We need a lid for the tail of a hair straightener that also stops the cord's rotor from being pulled out with 60 N. The rotor turns freely on the x axis (z = 0); x counts from the arm's pivot toward the cord.

The pocket's half widths at z 12 are 12.9 at x 15, 11.7 at x 24, 10.1 at x 30 and 7.1 at x 36, with 0.5° of draft. Its walls may take the pull, though a 16 mm bore breaks through them from x 33.7 on. The other arm lands on a slope from z 5.8 at x 15 to z 10.4 at x 36; stay below it.

Rotor: 6 mm stub at x 25.5; 12 mm flange, x 31.7 to 33.7; 8 mm neck behind it, to x 35.9. Two live contacts reach z 2, one from x 17.9 to 21.5 and one from x 27.5 to 31.1.

Two bosses, tops at z 2.5, stand at (25.5, ±7.5) for 2.2 x 6.5 mm screws with 4.2 mm heads. Quantity: 100,000 a year.

The lid goes in from above after the rotor, so whatever holds the rotor has to drop over its neck. I give the lid a 2 mm thick fork, open downward, with an 8.2 mm slot. It fills the 2.2 mm between flange and rear shoulder with 0.1 mm of play on each side at its root, and slightly more below because of its draft. It covers about 40 mm² of the flange, so 60 N presses with 1.5 MPa, and the pocket's flat rear wall, at x 36, backs it above and below the bore.

It is moulded in flame-retardant PA6-GF30. The lid is 1.6 mm thick and follows the landing slope, 0.15 mm below it, with the same gap round its edge.

Two round wells sink the screw heads below the slope and leave 1.6 mm of plastic under each. A cross rib between them, 1.2 mm thick, closes over the rotor's stub as the upper half of its bearing, with 0.1 mm of radial play.

The model, in CadQuery:

```python
"""Tail cover."""

import math
import cadquery as cq

OPEN = 11.5  # degrees at rest
RIB = 1.2
DRAFT = 1
HALF, DEPTH = 16, 19  # half width; depth of the back at the pivot
SEAM = -8
COVER_WALL = 1.6
TAIL = 41
TONGUE = [(12, SEAM), (36, -18.6), (36.5, -23)]  # the upper shell's rim behind the pivot
CLEAR = 2.4
HEAD_ROOM = 4.6
POCKET, COVER_GAP = [(15, 12.9), (24, 11.7), (30, 10.1), (36, 7.1)], 0.15  # the tail's opening under the tongue: x, half width
FLANGE_X = (31.7, 33.7)
NECK_D = 8
FORK_T = 2
STUB_D, STUB_X, PLAY = 6, 25.5, 0.1  # the rotor's stub, between the contacts; play round it, and of the fork
TAIL_SCREWS = [(STUB_X, 7.5), (STUB_X, -7.5)]
TAIL_BOSS = 2.5
TAIL_SEAT = 4.1


def post(places, d, z0, z1, taper=DRAFT):
    """Drafted bosses or holes, d across at z0."""
    return cq.Workplane("XY", origin=(0, 0, z0)).pushPoints(places).circle(d / 2).extrude(z1 - z0, taper=taper)


def pad(places, length, width, z0, z1, taper=0):
    """Ribs, pads or windows, length by width at z0."""
    return cq.Workplane("XY", origin=(0, 0, z0)).pushPoints(places).rect(length, width).extrude(z1 - z0, taper=taper)


def across(outline, half=40):
    """A side outline (x, z) drawn out to both sides."""
    return cq.Workplane("XZ").polyline(outline).close().extrude(half, both=True)


def along(outline, x0, x1):
    """A section (y, z) drawn out along x."""
    return cq.Workplane("YZ", origin=(x0, 0, 0)).polyline(outline).close().extrude(x1 - x0)


def both(half_outline):
    return half_outline + [(-y, z) for y, z in reversed(half_outline)]


def landing(x, under=0):
    """A point (x, z) of the slope on which the open tongue lands."""
    c, s = math.cos(math.radians(OPEN)), math.sin(math.radians(OPEN))
    (x0, z0), (x1, z1) = [(a * c - b * s, -a * s - b * c) for a, b in TONGUE[:2]]
    return x, z0 + (x - x0) * (z1 - z0) / (x1 - x0) - under


def stub_bearing():
    return cq.Workplane("YZ", origin=(STUB_X - 1.5, 0, 0)).circle(STUB_D / 2 + PLAY).extrude(3)


def pocket(outline, gap=0):
    """A shaft down into the tail, with draft, from half of its outline (x, y)."""
    points = [(x, -y) for x, y in outline] + list(reversed(outline))
    shaft = cq.Workplane("XY", origin=(0, 0, 12)).polyline(points).close()
    if gap:
        shaft = shaft.offset2D(-gap, "intersection")
    return shaft.extrude(-32, taper=0.5)


def under_landing(depth):
    return across([(0, -40), (60, -40), landing(60, depth), landing(0, depth)])


def make_tail_cover():
    """A lid sunk in the tail, under the tongue. Its fork takes the cord's pull from the rotor's flange to the pocket's rear wall."""
    slot, fork_x = NECK_D / 2 + PLAY, FLANGE_X[1] + PLAY + FORK_T / 2
    fork = (
        pad([(fork_x, 0)], FORK_T, 2 * HALF, 10, -DEPTH, 0.5)
        .intersect(along(both([(slot + 0.6, -7.8), (8, -4.5), (8, 10)]), 0, TAIL))
        .cut(cq.Workplane("YZ").circle(slot).extrude(TAIL))
        .cut(along(both([(slot + 0.1, -DEPTH / 2), (slot, 0)]), 0, TAIL))
    )
    return (
        under_landing(0)
        .cut(under_landing(COVER_GAP + COVER_WALL))
        .union(fork)
        .union(pad([(STUB_X, 0)], RIB, 9.4, 0, DEPTH, -0.5))
        .union(post(TAIL_SCREWS, HEAD_ROOM + 2.4, TAIL_BOSS, DEPTH, -DRAFT))
        .intersect(pocket(POCKET, COVER_GAP).intersect(under_landing(COVER_GAP)))
        .cut(post(TAIL_SCREWS, HEAD_ROOM, TAIL_SEAT, DEPTH, -DRAFT))
        .cut(post(TAIL_SCREWS, CLEAR, TAIL_BOSS, TAIL_SEAT, 0))
        .cut(stub_bearing())
    )


result = make_tail_cover()
```
